- Front end of a roughness tester's drive unit: it closes the unit, stands it on the work and hangs it in its dock.
- Datum: middle of its front face, on the work; x rearward, z up.
- Frame: end face at x = 4, M2 threads at y = ±7.5, z = 12.5. The case behind it spans y = ±11.3, z = 1 to 25.6.
- Detector: 9 mm round, axis at z = 7.3, slides through and can swing up 2 mm.
- Dock hook: tongue 6 mm wide, z = 18 to 19, reaches 1.3 mm in and carries up to 5 N.
- Dock runners, 2 mm wide, bear on top at y = ±8.6, z = 26.7. A hand's 50 N may all come down here.
- Stand adapters grip a 23 mm wide body by upright side grooves, 1.4 wide and 1 deep, centred on x = 2.
- Oily hands, dust. 10,000 a year.

Grooves, feet, a hook pocket and a shaped opening in one small plate, 10,000 times a year, call for die casting. Zinc fills such detail; a slide in the mould forms each groove. Nickel protects it from oily hands.

The plate is 4 mm thick, so 1.3 mm stands on either side of each groove.

Below, a shallow V, 13 mm wide and 1 mm high, leaves two outer feet 4.5 mm wide, so the plate does not rock on its middle. The runners bear straight above these feet. Each side carries 25 N through about 17.5 mm² beside the screw hole: 1.4 MPa.

The detector's opening is 10 mm wide in front and reaches from z = 2.3 to 14.3. Draft narrows it by 0.1 mm a side toward the rear, which still leaves 0.4 mm round the tube, also when it is raised 2 mm.

The hook's pocket is 6.8 mm wide and 1.8 deep, 0.5 more than the hook reaches. Its roof rests on the hook.

Two countersunk M2 screws hold the plate, with nothing standing out in front.

CAD program (FreeCAD, mm):

```python
"""Front plate."""

import math

import FreeCAD as App
import Part
from FreeCAD import Vector

SIDES = (1, -1)
DRAFT, RIB_DRAFT = 1, 0.5
FRONT_STEP_Z = 19
HOOK_T = 1
DRIVE_HALF = 11.5
DRIVE_H = 26.7
PLATE_T = 4
PLATE_VEE, PLATE_CHAMFERS, PLATE_GROOVE = (6.5, 1), (0.5, 0.8), (1.4, 1)
PLATE_SCREWS = [(side * 7.5, 12.5) for side in SIDES]
DETECTOR_LIFT = 2
DETECTOR_Z = 7.3
DETECTOR_D = 9
ALONG_X = Vector(1, 0, 0)


def polygon(points, x, inset=0):
    """A wire at x through counter-clockwise points (y, z), or (y, z, corner radius), moved inwards by inset."""
    corners = [Vector(x, p[0], p[1]) for p in points]
    ends, arcs = [], []
    for i, corner in enumerate(corners):
        before = (corner - corners[i - 1]).normalize()
        after = (corners[(i + 1) % len(corners)] - corner).normalize()
        n1, n2 = ALONG_X.cross(before), ALONG_X.cross(after)
        inwards = (n1 + n2) * (1 / (1 + n1.dot(n2)))
        tip = corner + inwards * inset
        radius = points[i][2] - inset if len(points[i]) > 2 else 0
        if radius:
            reach = radius * math.tan(before.getAngle(after) / 2)
            start, end = tip - before * reach, tip + after * reach
            middle = tip + inwards * radius * (1 - 1 / inwards.Length)
            arcs.append(Part.Arc(start, middle, end).toShape())
        else:
            start = end = tip
            arcs.append(None)
        ends.append((start, end))
    edges = []
    for i, arc in enumerate(arcs):
        if arc:
            edges.append(arc)
        edges.append(Part.LineSegment(ends[i][1], ends[(i + 1) % len(ends)][0]).toShape())
    return Part.Wire(edges)


def upright(points):
    """A closed outline from its half on +y."""
    return [*points, *[(-p[0], *p[1:]) for p in points[::-1] if p[0]]]


def pad_x(points, x, draft):
    """An outline (y, z), extruded from x[0] to x[1]; it narrows by the draft on its way."""
    inset = abs(x[1] - x[0]) * math.tan(math.radians(draft))
    return Part.makeLoft([polygon(points, x[0]), polygon(points, x[1], inset)], True, True)


def turned(profile, y, z):
    """A profile (r, x), revolved about the line along x through (y, z)."""
    points = [Vector(x, y + r, z) for r, x in profile]
    face = Part.Face(Part.makePolygon([*points, points[0]]))
    return face.revolve(Vector(0, y, z), ALONG_X, 360)


def end_plate():
    """With V feet, side grooves for the stand adapters, and countersinks in the face x = 0."""
    (vee, apex), (low, high) = PLATE_VEE, PLATE_CHAMFERS
    plate = pad_x(upright([(0, apex), (vee, 0), (DRIVE_HALF - low, 0), (DRIVE_HALF, low), (DRIVE_HALF, DRIVE_H - high), (DRIVE_HALF - high, DRIVE_H)]), (PLATE_T, 0), RIB_DRAFT)
    width, depth = PLATE_GROOVE
    for side in SIDES:
        y = DRIVE_HALF - depth if side > 0 else -DRIVE_HALF
        plate = plate.cut(Part.makeBox(width, depth, DRIVE_H, Vector((PLATE_T - width) / 2, y, 0)))
    for y, z in PLATE_SCREWS:
        plate = plate.cut(turned([(0, 0), (2.25, 0), (2.25, 0.1), (1.2, 1.15), (1.15, PLATE_T), (0, PLATE_T)], y, z))
    return plate


r = DETECTOR_D / 2 + 0.5
plate = end_plate()
plate = plate.cut(pad_x([(y, z, r - 0.2) for y, z in upright([(r, DETECTOR_Z - r), (r, DETECTOR_Z + DETECTOR_LIFT + r)])], (0, PLATE_T), 1.5))
plate = plate.cut(pad_x([(y, z, 0.4) for y, z in upright([(3.4, FRONT_STEP_Z - HOOK_T - 0.5), (3.4, FRONT_STEP_Z + 0.03)])], (0, 1.8), DRAFT))  # for the dock hook

result = plate
Part.show(result)
```
